A spring can hangs beside the robot's arm and takes weight off the shoulder. I need the plate that closes its top and hangs it from its eye.

Centre the datum on the can's axis. Below is a flange with M12 threads at (±80, ±80) round a 174 mm opening. Above sits the eye block, 92 mm long in x and 60 mm wide, with M12 threads at x = ±28. The springs pull with 14 to 30 kN, rising and falling in every cycle. For fitting, two M12 jack screws must pass down from above and hold the spring plunger, which is 170 mm across; they have to clear the eye block. One per robot, 300 robots a year.

Bending sets the thickness. The eye pulls at the middle and the corner bolts hold 80 mm to each side, so the middle section carries 15 kN × 80 mm = 1.2 kN m. Less its holes, that section is about 145 mm wide. At 20 mm thick it sees 125 MPa, about half the yield of S235.

The pull comes and goes, so fatigue counts too. From 14 to 30 kN the stress runs from 58 to 125 MPa, which is 33 either side of 92. The edges of the holes about double that swing, to 67 either side. S235 bears about 90 there for good: half its strength of 360 MPa, less 30% for surface and size and a quarter for the mean stress. So 20 mm holds, with about a third to spare.

The outline is a 196 mm square with its corners cut off, laser-cut from plate. Four 13.5 mm holes match the flange. Two more at x = ±28 let the eye's screws come from below, with their heads inside the can.

The jack screws need threads of their own. These are M12 at x = ±66: outside the block's end at 46, with room for a screw head, and inside the plunger's radius of 85. Lying on opposite sides, they hold the plunger evenly.

The part in FreeCAD (millimetres):

```python
"""Balancer head."""

import FreeCAD as App
import Part
from FreeCAD import Vector

CLEARANCE = 13.5  # M12


def octagon(half, flat):
    quarter = [(half, flat), (flat, half)]
    return [(x * c - y * s, x * s + y * c) for c, s in ((1, 0), (0, 1), (-1, 0), (0, -1)) for x, y in quarter]


def drilled(places, d, depth):
    return [Part.makeCylinder(d / 2, depth + 2, Vector(x, y, -1)) for x, y in places]


HEAD_T = 20
HEAD_HALF = 98
CORNER_SCREWS, EYE_SCREWS = [(x, y) for x in (-80, 80) for y in (-80, 80)], (-28, 28)
JACK_HOLES = (-66, 66)  # before and behind the eye: two M12x80 in place of their plugs hold the plunger while the balancer is pinned or taken off
HEAD_OUTLINE = octagon(HEAD_HALF, HEAD_HALF - 12)

points = [Vector(x, y, 0) for x, y in HEAD_OUTLINE]
head = Part.Face(Part.makePolygon(points + points[:1])).extrude(Vector(0, 0, HEAD_T))
head = head.makeFillet(4, [e for e in head.Edges if e.BoundBox.ZLength > HEAD_T / 2])

HEAD_CUTS = (
    drilled(CORNER_SCREWS, CLEARANCE, HEAD_T)
    + drilled([(x, 0) for x in EYE_SCREWS], CLEARANCE, HEAD_T)
    + drilled([(x, 0) for x in JACK_HOLES], 12, HEAD_T)  # M12 thread, at its nominal diameter
)

result = head.cut(HEAD_CUTS)
Part.show(result)
```
